The satellite receiver of a small drone has to sit high in the nose, over the front of the battery, with a free view up through the plastic body. Please design its support.

It rests on a 3 mm plywood frame that stands across the nose. My datum is the middle of the frame's thickness, on the centre plane, at the top of its two ears. Between the ears the frame is cut 3 mm lower over a width of 56.2 mm; the ears continue outward from there. The middle 45 mm of that width is open for the battery to pass, which leaves a ledge of 5.6 mm beside each ear. The battery's top lies 4 mm below the datum, and the body's wall begins 33 mm from the centre plane.

The receiver is 32 × 32 mm, weighs 18 g, is held by tape, and is centred 5.5 mm forward of the datum. Expect 6 g. Four aircraft a year.

There are only 4 mm between the ears' top and the battery, so the support must be a flat sheet. Plywood of 3 mm lies on the two ledges flush with the ears, bridges the opening between them and leaves 1 mm over the battery. It doesn't screen the aerial, and a laser cuts it in one go.

Under the receiver it is 28 × 32 mm with 4 mm corners, so the receiver overhangs by 2 mm at front and rear. An 11 mm wide bar, 62 mm long, crosses it over the frame. Each end of the bar has a 3.2 mm notch that slips over an ear. The notches fix the shelf fore and aft and sideways, and take the tipping of a receiver that sits ahead of the frame. At 6 g that is 1.1 N × 5.5 mm, which glue holds.

The part in build123d (millimetres):

```python
"""Navigation shelf. x points forward and z up; the brief's datum lies at x = -61.5, y = 0, z = 3."""

from build123d import *

PLY = 3  # plywood
NOSE_FRAME_X = -60
SLOT_PLAY = 0.2
SLOT = PLY + SLOT_PLAY
SHELF_SIZE = (28, 32)
SHELF_X = -56
SHELF_BAR = (11, 62)
NOSE_EAR_Y = 28


def plywood(sketch):
    with BuildPart() as sheet:
        extrude(sketch, amount=PLY)
    return sheet.part


with BuildSketch() as shelf:
    with Locations((SHELF_X, 0)):
        RectangleRounded(*SHELF_SIZE, 4)
    with Locations((NOSE_FRAME_X - PLY / 2, 0)):
        Rectangle(*SHELF_BAR)
        with GridLocations(1, NOSE_EAR_Y + SHELF_BAR[1] / 2 + 1, 1, 2):
            Rectangle(SLOT, SHELF_BAR[1] / 2 - NOSE_EAR_Y + 1, mode=Mode.SUBTRACT)  # for the nose frame's ears

result = plywood(shelf.sketch)
```
